- Takes knocks at a cart's rear corners, just below a laser scanner that must keep a free view.
- Datum: the vertical outer corner of the side and end panels; heights above the floor.
- The scanner's window is 40 mm across, centred 21 mm outside both panels, from 98 to 120 mm up.
- The housing above it is 80 mm wide, stands 52 mm outside both panels and has a 28 mm corner radius. The guard should follow that line.
- Behind each panel, which is 2 mm thick, lies an upright with an M6 nut slot, 17 mm in from the corner. Panel holes are at 77 mm height.
- Keep at least 50 mm above the floor.
- Worst load: the cart leaning on an obstacle at its rated drive force, 240 N.
- 120 a year.

Anything that rises into the 98 to 120 mm band blinds the scanner. The guard is 30 mm tall and centred on the screw holes, so it ends at 92 mm, 6 mm below the window.

It repeats the housing's 80 mm outline and 28 mm radius, wraps the corner, and runs 75 mm along each panel as a 14 mm thick wing. One M6 screw from each side pulls it into the corner. Nylon creeps under a screw head, so each hole has a seat for a steel sleeve that carries the clamping force, and a 12.5 mm bore that sinks the head out of reach.

A 48 mm pocket from below leaves walls of about 5 mm under a 4 mm roof. Treated as a free ring, that wall sees about 19 MPa from 240 N, less than half of what sintered PA12 bears. Sintering forms pocket and sideways bores without a mould.

The part in CadQuery (millimetres):

```python
"""Scanner guard. The panels' outer corner is at x = y = 0, with the cart toward -x and -y; z = 0 is the guard's underside, 62 mm above the floor."""

import cadquery as cq

PROFILE = 30
SKIN_T = 2
HALF = PROFILE / 2
POD = 80
POD_R = 28
POD_OUT = 12
POD_AXIS = 21
POD_BOLT = -HALF - SKIN_T
GUARD_WING, GUARD_WING_T = 75, 14
SLEEVE_D = 9
SLEEVE_SEAT = 3
X, Y = (1, 0, 0), (0, 1, 0)

pod = (
    cq.Workplane("XY")
    .center(POD_OUT, POD_OUT)
    .rect(POD, POD)
    .extrude(PROFILE)
    .edges("|Z")
    .fillet(POD_R)
    .cut(cq.Workplane("XY").box(POD, POD, PROFILE, centered=False).translate((-POD, -POD, 0)))
)

wings = (
    cq.Workplane("XY")
    .polyline([(0, 0), (-GUARD_WING, 0), (-GUARD_WING + 8, GUARD_WING_T), (GUARD_WING_T, GUARD_WING_T), (GUARD_WING_T, -GUARD_WING + 8), (0, -GUARD_WING)])
    .close()
    .extrude(PROFILE)
)
for x, y in ((-GUARD_WING + 8, GUARD_WING_T), (GUARD_WING_T, -GUARD_WING + 8)):
    wings = wings.edges(cq.selectors.NearestToPointSelector((x, y, HALF))).fillet(6)

part = pod.union(wings)
part = part.cut(cq.Workplane("XY").center(POD_AXIS + 2, POD_AXIS + 2).circle(48 / 2).extrude(PROFILE - 4))

for at, way in (((POD_BOLT, 0, HALF), Y), ((0, POD_BOLT, HALF), X)):
    seat = cq.Workplane(cq.Plane(origin=at, normal=way))
    part = part.cut(seat.circle((SLEEVE_D + 0.2) / 2).extrude(SLEEVE_SEAT))
    part = part.cut(seat.workplane(offset=SLEEVE_SEAT).circle(12.5 / 2).extrude(POD))

result = part
```
